A crawler's sprocket needs a hub that carries it on the drive shaft. Measure outward from the outer face of the shaft's outer bearing, in mm.

- Shaft: 30 in diameter, ending at 63, with an 8 mm wide key that stands 3 proud. An end cap, 45 across, is bolted to the shaft's end and must hold hub and bearing ring together.
- A lip seal for a 40 mm shaft sits from 6 to 13, in a housing that ends at 13.
- Sprocket: 12 thick, from 34 to 46, bore 60, six M8 bolts on an 86 circle. It wears and must be changeable.
- The track's horns sweep past outside the sprocket, down to a radius of 58.
- Torque 140 N m at peak, reversing; 4 kN sideways from the track.
- Mud and hose water. 240 a year.

All the fits share one axis, so the hub is turned from C45 with bore, seal track and sprocket register cut in one chucking; then they run true to each other.

Its inner end is a 40 mm sleeve that does two jobs: the lip seal runs on it, and its end presses on the bearing's inner ring. Plain turned C45 has only about 200 HB: mud under the lip would soon groove it, and feed marks can pump water in. A lip wants at least 45 HRC, so the seal's track is turned to 39.9 mm, hard-chromed and plunge-ground to 40, on a mandrel in the bore so that it still runs true. That leaves 0.05 mm of chrome. The hub is 64 mm long, 1 mm more than the shaft offers, so the end cap bears on the hub and not on the shaft.

The sprocket slides on to a 60 mm register from the hull side and is bolted against an 8 mm flange. The flange is 110 mm across, 3 mm inside the horns' sweep. Six M8 bolts at about 15 kN each hold 6 × 15 × 0.15 × 43 = 580 N m by friction, so reversing doesn't work them loose.

The keyway is broached right through. At its corners it leaves only 1.3 mm of wall under the seal's track, so it is cut before the track is chromed and ground. It also opens a way past the lip seal for water that creeps in at the shaft's end, so the end cap and its bolt's head are set in sealant: a closed ring on the hub's outer face, where the cap reaches 3 mm beyond the keyway's corners, and another under the head. The hub comes off for a new sprocket, so each change needs fresh sealant. Powder coat covers the rest. The fits are masked, and so are both end faces, the flange's face to the sprocket and the bolt heads' seats: powder in a clamped joint creeps, and the bolts go slack.

CAD program (build123d, mm):

```python
"""Sprocket hub. Its sleeve runs in the lip seal and clamps the outer bearing; the sprocket is bolted behind its flange.

z runs outward from the middle of the vehicle; the outer bearing's outer face is at z = 318."""

from math import cos, radians, sin
from build123d import *

TRACK_Y = 358
SPROCKET_T = 12
DRIVE_BEARING = (30, 62, 16)  # 6206
OUTER_BEARING_Y = 302
HUB_Y, HUB_END = OUTER_BEARING_Y + DRIVE_BEARING[2], 382
HUB_REGISTER, HUB_FLANGE_D, HUB_FLANGE_T, HUB_PCD = 60, 110, 8, 86
KEY_W = 8
KEY_H = 7
KEY_SEAT = 4
CLEARANCE = {3: 3.4, 4: 4.5, 5: 5.5, 6: 6.6, 8: 9, 10: 11, 16: 17}
ON_BASE = (Align.CENTER, Align.CENTER, Align.MIN)


def ring_of(count, pcd, start=0):
    return [(pcd / 2 * cos(a), pcd / 2 * sin(a)) for a in (radians(start + 360 * k / count) for k in range(count))]


def polygon(corners, plane=Plane.XY):
    """A sketch through the corners; a third number rounds that corner."""
    with BuildSketch(plane) as sketch:
        Polygon(*[c[:2] for c in corners], align=None)
        for x, y, radius in (c for c in corners if len(c) == 3):
            fillet(sketch.vertices().sort_by_distance((x, y, 0))[0], radius)
    return sketch.sketch


def section(corners):
    """Half the section of a round piece, as (radius, z); a third number chamfers that corner."""
    points = []
    for before, corner, after in zip(corners[-1:] + corners, corners, corners[1:] + corners):
        here = Vector(*corner[:2])
        ends = [here + (Vector(*other[:2]) - here).normalized() * corner[2] for other in (before, after)] if len(corner) == 3 else [here]
        points += [(p.X, p.Y) for p in ends]
    return polygon(points, Plane.XZ)


def holes(spots, d, depth, plane=Plane.XY):
    """Holes that reach so far to both sides of the plane."""
    with Locations(*[plane.location * Pos(*spot) for spot in spots]):
        Cylinder(d / 2, 2 * depth, mode=Mode.SUBTRACT)


HUB_FLANGE_Y = TRACK_Y + SPROCKET_T / 2
HUB_KEYWAY = DRIVE_BEARING[0] / 2 + KEY_H - KEY_SEAT + 0.3

bore, register, face = DRIVE_BEARING[0] / 2, (HUB_REGISTER - 0.04) / 2, HUB_FLANGE_Y + HUB_FLANGE_T
step = HUB_FLANGE_Y - SPROCKET_T - 1
# The seal's track is drawn as finished: turned to 39.9, hard-chromed and plunge-ground to 40
outside = [(20, HUB_Y, 1), (20, step), (register, step, 1), (register, HUB_FLANGE_Y), (HUB_FLANGE_D / 2, HUB_FLANGE_Y, 0.5), (HUB_FLANGE_D / 2, face, 1), (26, face), (26, HUB_END, 1)]
with BuildPart() as part:
    revolve(section([(bore, HUB_Y, 0.5), *outside, (bore, HUB_END, 0.5)]), Axis.Z)
    holes(ring_of(6, HUB_PCD), CLEARANCE[8], HUB_END)
    # The keyway runs right through, so the end cap and its bolt's head are set in sealant
    with Locations((HUB_KEYWAY / 2, 0, HUB_Y)):
        Box(HUB_KEYWAY, KEY_W, HUB_END - HUB_Y, align=ON_BASE, mode=Mode.SUBTRACT)

result = part.part
```
